Needed: 120 a year of a strip that runs along the inside of a small aircraft's body, one to each side, where the floors are bonded to the flat plywood side. Measured from the first frame's front face and from the floors' underside, the strip has 687 mm of length to the last frame's rear face, and the frames will be notched to suit it; below it lies a corner moulding whose upper edge is 3.1 mm under the floors at the front and falls in a straight line to 12.8 mm at the rear. The heaviest load is a 2.8 kg battery on the front floor, which drags aft with 236 N at launch and presses with 137 N in a 5 g landing, half of it on each side.

What matters here is a long, straight gluing face, since the strip is bonded to the side all along and hardly bends. I choose spruce, 8 mm square, sawn from planed strip. It is light, and its grain runs the whole length.

The top gives the floor a land 8 mm wide. Over the 219 mm of the front floor between its frames that is 1,750 mm², so the launch's 118 N puts only 0.07 MPa on the glue.

At the front the corner moulding leaves no room for 8 mm of height. The underside is therefore routed to a straight taper, from 3.0 mm at the nose to the full 8 mm about 350 mm further aft, and rests on the moulding with a 0.1 mm bond line. Behind that the strip stays square and clears the moulding. A second taper would only add work.

The part in FreeCAD (millimetres):

```python
"""Longeron. x runs aft, y up and z across the strip; the first frame's front face lies at x = -410 and the floors' underside at y = -110."""

import FreeCAD as App
import Part
from FreeCAD import Vector

EDGE_LAND = 6  # the corner moulding is rebated this wide for the plywood side
POD_PLY = 4
GLUE = 0.1  # bond line
POD_X = (-420, 289)
POD_BELLY = (-130, -140)
POD_CORNER = 11
FRAMES_X = (-410, -187, -8, 170, 273)
LONGERON = 8
DECK_Z = -110


def polygon(corners):
    points = [Vector(x, y, 0) for x, y in corners]
    return Part.Face(Part.makePolygon(points + points[:1]))


def along_pod(ends, x):
    return ends[0] + (ends[1] - ends[0]) * (x - POD_X[0]) / (POD_X[1] - POD_X[0])


def pod_belly(x):
    return along_pod(POD_BELLY, x)


def corner_top(x):
    """A corner moulding's upper edge, with its bond line. Toward the nose, the longeron tapers and lies on it."""
    return pod_belly(x) + POD_CORNER + EDGE_LAND + GLUE


SKELETON_X = (FRAMES_X[0] + GLUE, FRAMES_X[-1] + POD_PLY - 2 * GLUE)

start, end = SKELETON_X
longeron = Part.makeBox(end - start, LONGERON, LONGERON, Vector(start, DECK_Z - LONGERON, 0))
taper = polygon([(start, corner_top(end)), (end, corner_top(end)), (start, corner_top(start))])
longeron = longeron.cut(taper.extrude(Vector(0, 0, LONGERON)))

result = longeron
Part.show(result)
```
